Inside a rover's wall, a gear motor has to line up with the wheel's bearing housing, which bolts on from outside. We need the part that joins them.

Datum: the wall's inner face, on the axle's line. Depths run inward, in mm.
- Wall: 4.5 thick, with a 38 hole, and not accurate enough to align anything.
- Bearing housing: a 33.96 spigot that ends at depth 7.5. Four M5 screws on a 50 circle at 45° enter 9.5 deep.
- Two M3 screws from outside, at ±10, 21.5 up, hold the part while the housing is off; they enter 5.5.
- Gearhead: 42 diameter, with a pilot 24.96 x 2.5 and four M4 threads 9 deep on a 35 circle, at 0° and 90°. M4 x 25 screws are in stock.
- The axle's rotating socket, 17 diameter, ends at depth 27.5 and must not touch the gearhead.
- Room: the floor's bend begins 27.5 below the axle.
- Torque up to 10.6 N m. 800 a year.

Alignment is the whole job, so the wall's pilot and both centring bores are cut from one side in one set-up. The part is milled from 50 mm square 6061 bar, which takes threads well and stays clear of the floor's bend.

A 37.7 mm pilot, 4 high, places the block in the wall's hole. A 34 mm bore, 8.5 deep from the datum, takes the housing's spigot with 1 mm left at its end. A 25 mm bore runs on to the far face for the gearhead's pilot.

The block is 32 long. The gearhead's pilot then ends at depth 29.5, 2 mm short of the rotating socket.

The M4 screws start in counterbores 14 deep, so a 25 mm screw reaches 7 mm into the gearhead's 9 mm threads. The M5 holes are tapped 13 deep and the M3 holes 8 deep, more than their screws use. Lead-in chamfers of 0.5 mm help the fitter, who joins these parts partly blind.

The part in CadQuery (millimetres):

```python
"""Motor mount. Sits with its own pilot in the wall, and centres the gearhead on one side and the bearing housing's spigot on the other.
The wall's inner face is z = 0. z points outward, so depths run toward -z; y is up."""

import math
import cadquery as cq

CLEAR = {2: 2.4, 2.5: 2.7, 3: 3.4, 4: 4.5, 5: 5.5}  # clearance holes
PITCH = {2: 0.4, 2.5: 0.45, 3: 0.5, 4: 0.7, 5: 0.8, 10: 1.5}
SPIGOT_D = 34
HOUSING_PCD = 50
WALL_HOLE_D = 38
MOUNT_W, MOUNT_L, MOUNT_RECESS, MOUNT_CBORE_D, MOUNT_CBORE = 50, 32, 8.5, 7.5, 14
MOUNT_TAP, MOUNT_DRILL, MOUNT_PILOT_D, MOUNT_PILOT_H = 13, 16, WALL_HOLE_D - 0.3, 4
KEEPER_HOLES = [(-10, 21.5), (10, 21.5)]
KEEPER_TAP = 8
KEEPER_DRILL = 10
MOTOR_PILOT_D = 25
MOTOR_PCD = 35
LEAD_IN = 0.5


def on_circle(diameter, count, start=0):
    turns = [math.radians(start + k * 360 / count) for k in range(count)]
    return [(diameter / 2 * math.cos(a), diameter / 2 * math.sin(a)) for a in turns]


HOUSING_HOLES, MOTOR_HOLES = on_circle(HOUSING_PCD, 4, 45), on_circle(MOTOR_PCD, 4)

wall_face = cq.Workplane("XY")
pilot_face = cq.Workplane("XY", origin=(0, 0, MOUNT_PILOT_H))

mount = (
    cq.Workplane("XY")
    .rect(MOUNT_W, MOUNT_W)
    .extrude(-MOUNT_L)
    .copyWorkplane(wall_face)
    .circle(MOUNT_PILOT_D / 2)
    .extrude(MOUNT_PILOT_H)
    .copyWorkplane(pilot_face)
    .pushPoints([(0, 0)])
    .cboreHole(MOTOR_PILOT_D, SPIGOT_D, MOUNT_PILOT_H + MOUNT_RECESS)
    .edges("%CIRCLE and (>Z or <Z)")
    .chamfer(LEAD_IN)
    .copyWorkplane(pilot_face)
    .pushPoints(MOTOR_HOLES)
    .cboreHole(CLEAR[4], MOUNT_CBORE_D, MOUNT_PILOT_H + MOUNT_CBORE)
)
for holes, d, tapped, drilled in ((HOUSING_HOLES, 5, MOUNT_TAP, MOUNT_DRILL), (KEEPER_HOLES, 3, KEEPER_TAP, KEEPER_DRILL)):
    mount = mount.copyWorkplane(wall_face).pushPoints(holes).hole(d, tapped)
    mount = mount.copyWorkplane(wall_face).pushPoints(holes).hole(d - PITCH[d], drilled)

result = mount
```
